Each cross beam of a rail-mounted parking crane needs a face plate that carries the box with the crane's guide rollers. These rollers run along a rail on the floor and keep the crane on its line. Heights count from the cross beam's centre line.
- Cross beam: 180 mm high, 2,760 mm long between the wheel boxes. The plate is fixed to its front.
- Roller box: 660 mm wide, central, on the plate's front. Its floor is a 25 mm shelf whose underside lies 153 mm down.
- Floor rail: 200 mm wide, central, its top 160 mm down. It must not be touched.
- Side force from the rollers: 4 kN.
- Fitters reach past the edges.
- Yearly need: 40.

The roller box hangs lower than the cross beam, so something must reach down to its shelf. A flat plate does that in one piece: S355, 10 mm thick, laser-cut.

In the middle, over 660 mm, it drops to 153 mm below the centre line. The shelf can be welded to it over its full thickness, and 7 mm remain above the floor rail. The 4 kN side force over that width and thickness is under 1 MPa in shear.

Beside the box the lower edge steps up to the beam's underside. From 500 mm outward the plate widens from 180 to 260 mm at its ends.

The outline is free to cut by laser and needs no bend. The outer edges are ground to a 0.4 mm chamfer, because hands meet them and the plate is too long to tumble. It is welded to the beam and painted with it.

CAD program (FreeCAD, mm):

```python
"""Apron. The shaped face of a cross beam: deep at the wheels, waisted toward the guide box."""

import FreeCAD as App
import Part
from FreeCAD import Vector

EDGE_BREAK = 0.4  # ground on the open edges that a hand meets, on pieces that are too large to tumble
GAUGE = 3000
CHASSIS_BOTTOM = 175
SIDE_BEAM = (200, 350, 12)
CHEEK_T = 20
CHEEK_OUT = SIDE_BEAM[0] / 2 + CHEEK_T
CROSS_BEAM = (200, 180, 6)
CROSS_Z = 295
CROSS_LENGTH = GAUGE - 2 * CHEEK_OUT
CROSS_TOP, CROSS_BOTTOM = CROSS_Z + CROSS_BEAM[1] / 2, CROSS_Z - CROSS_BEAM[1] / 2
APRON_T, APRON_TOP, APRON_WAIST = 10, 435, 500
GUIDE_BOX_W = 660
SHELF_Z = 142


def mirrored(half):
    """A whole outline from its right half."""
    return [*half, *((-x, y) for x, y in reversed(half) if x)]


def plate(outline, thick, edge=0):
    """A flat plate about z = 0. edge: the chamfer round both faces."""
    points = [Vector(x, y, -thick / 2) for x, y in outline]
    face = Part.Face(Part.makePolygon(points + points[:1]))
    piece = face.extrude(Vector(0, 0, thick))
    if edge:
        rims = [e for e in piece.Edges if abs(abs(e.CenterOfMass.z) - thick / 2) < 1e-4]
        piece = piece.makeChamfer(edge, rims)
    return piece


end, box = CROSS_LENGTH / 2, GUIDE_BOX_W / 2
half = [(box, SHELF_Z), (box, CROSS_BOTTOM), (APRON_WAIST, CROSS_BOTTOM), (end, CHASSIS_BOTTOM), (end, APRON_TOP), (APRON_WAIST, CROSS_TOP)]

result = plate(mirrored([(x, z - CROSS_Z) for x, z in half]), APRON_T, edge=EDGE_BREAK)
Part.show(result)
```
